- Fixed window in the side of a robot's safety hood. Two a machine, 40 a year.
- Opening: 242 mm wide, 555 mm high, framed by grooves 6.3 mm wide and 9 mm deep.
- It is lowered in from above before the roof rail closes the top.
- A bracket with 28 mm legs, 26 mm thick across the pane, fills each corner of the opening. The lower two are already there. The upper two, with their screws, go in from outside after the pane.
- Cover plates of 60 x 60 mm then close the upper corners.
- It must stay in its grooves when pushed with 100 N at the centre, and give a clear view.
- Indoors, oil mist and wiping.

The grooves suit a 6 mm sheet, and clear acrylic cuts by laser with clean, transparent edges. It must be extruded sheet, measured at 6.2 mm or less before cutting: cast sheet sold as 6 mm can be up to 7 mm thick and would not enter the 6.3 mm grooves. The pane is 258.4 x 571.4 mm, so it enters each groove by 8.2 mm and keeps 0.8 mm of play.

A 100 N push at the centre bends it by about 0.18 x 100 x 242² / (3,000 x 6³) = 1.6 mm. That will not draw the edges out.

The corners differ because of the order of assembly. The lower ones are cut close round the brackets that are already in place: 29.5 mm along each side, with a slanted edge between. The upper ones are cut back 47 mm square, so that brackets and screws can go in past the pane. The 60 mm covers still overlap that cut by 13 mm.

CAD program (build123d, mm):

```python
"""Small pane."""

from dataclasses import dataclass
from build123d import *

SIDES = (-1, 1)
DEPTH = 1140
HEIGHT = 1950
CABINET_FRAME_TOP = 1330
PLATE_T = 5
CABINET_TOP = CABINET_FRAME_TOP + PLATE_T
CABINET_FRONT = 300


@dataclass(frozen=True)
class Section:
    """A slotted profile, with the hammer nut and the gusset that go with it."""
    side: float
    slot: float
    lip: float
    room: float  # half the width of the slot's chamber
    knee: float  # where the chamber starts to narrow, from the axis
    floor: float  # the chamber's floor, from the axis
    core: float
    void: float  # inner corner of the corner voids, from the axis
    radius: float
    nut: tuple  # length, width, thickness, neck, bevel
    gusset: tuple  # leg, width, wall, hole from the corner, thread, screw length


HOOD = Section(30, 6.3, 1.6, 7.5, 9.5, 6, 5, 9.3, 2, (10, 5.8, 3.1, 1.3, 1), (28, 26, 4, 18, 5, 10))
WALL_FRONT = CABINET_FRONT - 2
H = HOOD.side
HOOD_IN_Y = DEPTH / 2 - H
HOOD_CEILING = HEIGHT - H
PANE_T, PANE_GRIP, PANE_NOTCH, PANE_TIGHT = 6, 8.2, 47, (29.5, 4)  # a corner is cut back for a gusset's screws, or close to the gusset


def slab(size, radius, plane, depth, at=((0, 0),), mode=Mode.ADD):
    """Rounded rectangles on a plane, extruded from it."""
    with BuildSketch(plane) as outline:
        with Locations(*at):
            RectangleRounded(*size, min(radius, min(size) / 2 - 0.01))
    extrude(outline.sketch, depth, dir=plane.z_dir, mode=mode)


def prism(points, plane, depth, radius=0, mode=Mode.ADD):
    with BuildSketch(plane) as outline:
        Polygon(*points, align=None)
        if radius:
            fillet(outline.vertices(), radius)
    extrude(outline.sketch, depth, dir=plane.z_dir, mode=mode)


wide = HOOD_IN_Y - WALL_FRONT
high = HOOD_CEILING - CABINET_TOP - H
sides = SIDES
last = 1

plane, (long, short) = Plane.XY.offset(-PANE_T / 2), PANE_TIGHT
tight = [(-H, -H), (long, -H), (long, short), (short, long), (-H, long)]
with BuildPart() as sheet:
    slab((wide + 2 * PANE_GRIP, high + 2 * PANE_GRIP), 1, plane, PANE_T)
    for a in sides:
        slab((2 * PANE_NOTCH, 2 * PANE_NOTCH), 5, plane, PANE_T, [(a * wide / 2, last * high / 2)], Mode.SUBTRACT)
        prism([(a * (wide / 2 - x), last * (y - high / 2)) for x, y in tight], plane, PANE_T, 2, Mode.SUBTRACT)

result = sheet.part
```
